A robot's sheet-steel lid carries 20 kg, and this piece runs along each long side beneath it, takes the load to the hull and holds the lid's side screws. Taking x and y from the lid's middle and z from the deck's top, the lid's underside is at z 17.8; two cross ribs, at y ±46, bring 49 N each, their flanges ending at x 95.3 and their webs, below z 14.6, at x 107.6; the deck offers seats at x 108, from y ±188.6 outward, and is open between them. Two M4 screws come in from outside at y ±8, z 6.5, with their shoulders ending at x 113.6, and must get past a rim whose inner face is at x 115.1 as the lid is lowered; the seats also set the squeeze of the lid's gasket, and ten pieces are made a year.

The load has to cross 377 mm between the seats, so the piece is an angle on edge: 1.21 mm steel, laser cut with one bend, 400 long. Its 13 mm flange is spot-welded to the lid, and its web hangs 19.3 deep.

Each rib brings 49 N at 143 mm from the seat, or 7 N m. The weakest section is at the screw holes, where the modulus is about 77 mm³, so the stress is about 90 MPa. S235 yields at 235.

The web's ends are cut back to z 0 and stand on the deck's seats; the lid's height, and so the gasket's squeeze, comes from one laser-cut edge and its distance to the one bend. Between them the web dips 1.5 into the opening.

Two 7.1 holes take pressed-in threaded posts, 6 long, which reach x 113.6 and pass the rim with 1.5 to spare. Thin sheet alone couldn't hold an M4 thread.

CAD program (FreeCAD, mm):

```python
"""Lid hanger. An angle along the lid that takes its screws and keeps its ends down on the gasket. Both ends stand on the deck's ledges. Here z counts from the ground, and the deck's top is at 178"""

from math import cos, radians, sin

import FreeCAD as App
import Part
from FreeCAD import Vector

SIDES = (1, -1)  # both ways along y
THIN = 1.21
STEEL_R = 1.5
LID_POST_HOLE = 7.1
DECK_Z = 178
HATCH_X, HATCH_Y = 116, 206
LEDGE = 24  # the deck runs across each corner of the hatch as a seat for the lid
LID_Z = 197
LID_UNDER = LID_Z - THIN
LID_SCREW_Z = 184.5
LID_SCREW_PITCH = 16
LID_SHOULDER_L = 4
LID_WASHER_SEATED = 1.6
LID_POST_L, HANGER_EDGE, HANGER_W, HANGER_Y = 6, 8, 13, 200
HANGER_X = HATCH_X + LID_WASHER_SEATED - LID_SHOULDER_L - LID_POST_L  # the posts pass the coaming with 1.5 a side


def polar(r, angle, centre=(0, 0)):
    return centre[0] + r * cos(radians(angle)), centre[1] + r * sin(radians(angle))


def section_point(x, z):
    """A point of the section at the hanger's -y end."""
    return Vector(x, -HANGER_Y, z)


LID_SCREWS = [(t * LID_SCREW_PITCH / 2, LID_SCREW_Z) for t in SIDES]

outer, hem, step = HANGER_X + THIN, LID_SCREW_Z - HANGER_EDGE, HATCH_Y - LEDGE

# The bent sheet's section, with both faces round the same bend centre
bend = (outer - THIN - STEEL_R, LID_UNDER - THIN - STEEL_R)
a, b, c = [section_point(*polar(STEEL_R + THIN, angle, bend)) for angle in (0, 45, 90)]
d, e, f = [section_point(*polar(STEEL_R, angle, bend)) for angle in (90, 45, 0)]
flange_top = section_point(outer - HANGER_W, LID_UNDER)
flange_bottom = section_point(outer - HANGER_W, LID_UNDER - THIN)
hem_outer = section_point(outer, hem)
hem_inner = section_point(HANGER_X, hem)
section = Part.Wire([
    Part.LineSegment(hem_outer, a).toShape(),
    Part.Arc(a, b, c).toShape(),
    Part.LineSegment(c, flange_top).toShape(),
    Part.LineSegment(flange_top, flange_bottom).toShape(),
    Part.LineSegment(flange_bottom, d).toShape(),
    Part.Arc(d, e, f).toShape(),
    Part.LineSegment(f, hem_inner).toShape(),
    Part.LineSegment(hem_inner, hem_outer).toShape(),
])
hanger = Part.Face(section).extrude(Vector(0, 2 * HANGER_Y, 0))

cuts = []
for t in SIDES:
    corners = [(t * step, hem), (t * (step + 3), DECK_Z), (t * HANGER_Y, DECK_Z), (t * HANGER_Y, hem)]
    notch = Part.makePolygon([Vector(HANGER_X, y, z) for y, z in corners + corners[:1]])
    cuts.append(Part.Face(notch).extrude(Vector(THIN, 0, 0)))
for y, z in LID_SCREWS:
    cuts.append(Part.makeCylinder(LID_POST_HOLE / 2, THIN, Vector(HANGER_X, y, z), Vector(1, 0, 0)))

result = hanger.cut(cuts).removeSplitter()
Part.show(result)
```
